The idler of a rubber track is tensioned by shifting its axle along a slot. We need the piece that sits under the head of the axle's clamping bolt, on the outside of the track plate, and takes the push of the tension screw.

Take the plate's outer face and the bolt's axis as datum. The bolt is M10 with a 20 mm washer, and the slot is 11 mm wide. The tension screw is M8, parallel to the slot and in line with it, its axis 11.5 mm off the plate. It pushes with up to 2 kN: the track's pull at peak drive torque. At the slack end of the slot, the lug that holds this screw stands 23 mm from the bolt's axis. Wet floors and dust. Sixty a year.

The piece has to bridge a slot, pass a bolt and offer a flat side to a screw. A square of S235 plate does all three; it is laser-cut, drilled and blackened.

It is 30 mm square, which leaves 9.5 mm of bearing on each side of the 11 mm slot. At the slack end it stays 8 mm clear of the lug. The 11 mm hole passes the M10 bolt.

Thickness follows from the screw. Its tip, 7.2 mm across, reaches 15.1 mm off the plate, so 15 mm of steel takes practically all of it and the push stays off the washer. The pressure is 2,000 / 41 = 49 N/mm², low for this steel. The corners are rounded by 3 mm.

The part in build123d (millimetres):

```python
"""Axle block. Under the head of the idler's bolt; the tension bolt pushes on its side."""

from build123d import *

CLEAR = {3: 3.4, 4: 4.5, 5: 5.5, 6: 6.6, 8: 9, 10: 11, 12: 13.5}
CENTRE = [(0, 0)]
AXLE_BLOCK = (30, 15)
WAYS = {"+x": (1, 0, 0), "-x": (-1, 0, 0), "+y": (0, 1, 0), "-y": (0, -1, 0), "+z": (0, 0, 1), "-z": (0, 0, -1)}
SUB = Mode.SUBTRACT


def spot(axis, along, u, v):
    """The point that lies so far along an axis, with its other two coordinates in their usual order."""
    return {"x": (along, u, v), "y": (u, along, v), "z": (u, v, along)}[axis[-1]]


def seats(way, along, points):
    """Places on a face, their z pointing out of it."""
    return [Plane(spot(way, along, *p), x_dir=(0, 1, 0) if way[1] == "x" else (1, 0, 0), z_dir=WAYS[way]).location for p in points]


def pegs(axis, d, points, start, end, mode=Mode.ADD):
    with Locations(*seats("+" + axis, (start + end) / 2, points)):
        Cylinder(d / 2, abs(end - start), mode=mode)


def holes(axis, d, points, start, end):
    pegs(axis, d, points, start, end, SUB)


side, t = AXLE_BLOCK
with BuildPart() as part:
    with BuildSketch():
        RectangleRounded(side, side, 3)
    extrude(amount=t)
    holes("z", CLEAR[10], CENTRE, 0, t)

result = part.part
```
